- Closes the motor of a vertical air-bearing spindle where grinding water enters the hollow shaft. Water must not reach the motor.
- Datum: the motor housing's top face (z 0); bore 134.5 mm, outside 150 mm, six M4 threads on a 142 mm circle.
- Through the middle: the shaft's end, 20 mm, 7000 rpm, up to z 52. Nothing may rub on it.
- On top: a water hood with an M36 × 1.5 internal thread, 13 mm deep from its seat. Splashed water leaves it by a 9.7 mm hole, centred 16 mm above that seat.
- Spent bearing air arrives from below and must escape.
- Also to fit: an M8 × 1 speed sensor at radius 35 mm, an M20 cable gland, a G1/8 silencer and an M5 earth stud.
- Yearly need: 50.

A lip seal would rub, so the spent air does the sealing. The shaft runs in a 20.4 mm bore, 50 mm long with its collar. Air blows up through the 0.2 mm gap and keeps spray out of the motor. The rest of the air leaves by the silencer.

The bore continues into a collar 26 mm outside that stands 26 mm above the cap as a weir. Its lip is 5 mm above the top of the hood's drain hole, so water runs off before it can spill over. Below the weir, the M36 × 1.5 thread takes the hood, with a relief at its root.

The cap is 303 stainless, turned from bar. Spigot and bore are cut in one chucking, because the small gap depends on their being concentric. The 20 mm thick disc gives the sensor, gland, silencer and stud full threads, with no nuts behind it.

The model, in OpenSCAD:

```openscad
/* Top cap. The quill runs free in a collar that stands up into the water inlet as a weir. The upper bearing's spent air
blows up through that gap and keeps the spray from the motor; the rest of it leaves by the silencer.
Heights count from the grinding wheel's face: the motor housing's top face, z 0 in the brief, lies at z 540 here. */

$fn = 192;
eps = 0.01;

CLEARANCE = 4.5;  // for the M4 cap screws
PORT_D = 9.73;
CAP_SPIGOT_D = 134.5;
CAN_D = 150;
CAN_TOP = 540;
TOP_CAP_T = 20;
QUILL_D = 20;
PURGE_GAP = 0.2;
WEIR_D = 26;
WEIR_H = 26;
INLET_D = 36;
INLET_BOSS_H = 10;
SPEED_SENSOR_D = 8;
GLAND_D = 20;
SPEED_SENSOR_AT = [-35, 0];
SPINDLE_GLAND_AT = [0, 52];
SILENCER_AT = [0, -45];
CAP_STUD_AT = [48, 24];
TIE_SCREW_D = 5;
TOP_CAP_SCREWS = 6;
TOP_CAP_SCREWS_D = 142;  // pitch circle

edge = 0.8;
fine_edge = 0.5;
low = CAN_TOP - 4;
top = CAN_TOP + TOP_CAP_T;

module body() {
    spigot = (CAP_SPIGOT_D - 0.05) / 2;
    can = CAN_D / 2;
    groove = (INLET_D - 2.4) / 2;
    inlet = INLET_D / 2;
    weir = WEIR_D / 2;
    bore = QUILL_D / 2 + PURGE_GAP;

    rotate_extrude()
        polygon([
            // spigot
            [spigot - edge, low],
            [spigot, low + edge],
            [spigot, CAN_TOP],
            // flange
            [can - fine_edge, CAN_TOP],
            [can, CAN_TOP + fine_edge],
            [can, top - fine_edge],
            [can - fine_edge, top],
            // inlet boss, with the groove under it
            [groove, top],
            [groove, top + 3],
            [inlet - edge, top + 3],
            [inlet, top + 3 + edge],
            [inlet, top + INLET_BOSS_H - edge],
            [inlet - edge, top + INLET_BOSS_H],
            // weir
            [weir, top + INLET_BOSS_H],
            [weir, top + WEIR_H - edge],
            [weir - edge, top + WEIR_H],
            // bore
            [bore + fine_edge, top + WEIR_H],
            [bore, top + WEIR_H - fine_edge],
            [bore, low + fine_edge],
            [bore + fine_edge, low]
        ]);
}

module drill(at, d) {
    translate([at[0], at[1], low - eps])
        cylinder(d = d, h = top - low + 2 * eps);
}

difference() {
    body();
    drill(SPEED_SENSOR_AT, SPEED_SENSOR_D);
    drill(SPINDLE_GLAND_AT, GLAND_D);
    drill(SILENCER_AT, PORT_D);
    drill(CAP_STUD_AT, TIE_SCREW_D);
    for (k = [0 : TOP_CAP_SCREWS - 1])
        rotate([0, 0, k * 360 / TOP_CAP_SCREWS])
            drill([TOP_CAP_SCREWS_D / 2, 0], CLEARANCE);
}
```
